On the output shaft of a lift drive, a steel gear has to sit 19 mm above the shaft's shoulder, and this piece holds it there. The shaft is 16 mm, its shoulder 20 mm in diameter, and the gear's seating face reaches from the shaft out to 30 mm; the slot for the gear's key begins 20 mm above the shoulder. An M6 screw in the shaft's end clamps the stack with about 6 kN. Make 100 a year.

The piece only carries clamping force, so it is a plain ring with square ends, 19 mm long. It stops 1 mm short of the key's slot and needs no keyway.

The bore is 16.2 mm, to slide over the shaft. The outside is 22 mm, 1 mm a side more than the shoulder, so the shoulder's whole face bears. That face is a ring from 16.2 to 20 mm, or 108 mm², and 6 kN presses it with 56 MPa. C45 takes this without settling, so the screw keeps its tension.

It is turned from tube, which leaves little to bore, and oiled.

CAD program (FreeCAD, mm):

```python
"""Pinion spacer. The origin is on the shaft's axis, 6 mm below its shoulder, with z towards the gear."""

import FreeCAD as App
import Part
from FreeCAD import Vector

PLATE_Z = 203
PLATE_T = 6
PLATE_TOP = PLATE_Z + PLATE_T
LIFT_FLANGE_T = 5
LIFT_FACE_Z = PLATE_Z - LIFT_FLANGE_T
LIFT_SHOULDER = 6
PINION_Z = 14


def make_pinion_spacer():
    base = Vector(0, 0, LIFT_SHOULDER)
    length = PLATE_TOP + PINION_Z - LIFT_FACE_Z - LIFT_SHOULDER
    return Part.makeCylinder(22 / 2, length, base).cut(Part.makeCylinder(16.2 / 2, length, base))


result = make_pinion_spacer()
Part.show(result)
```
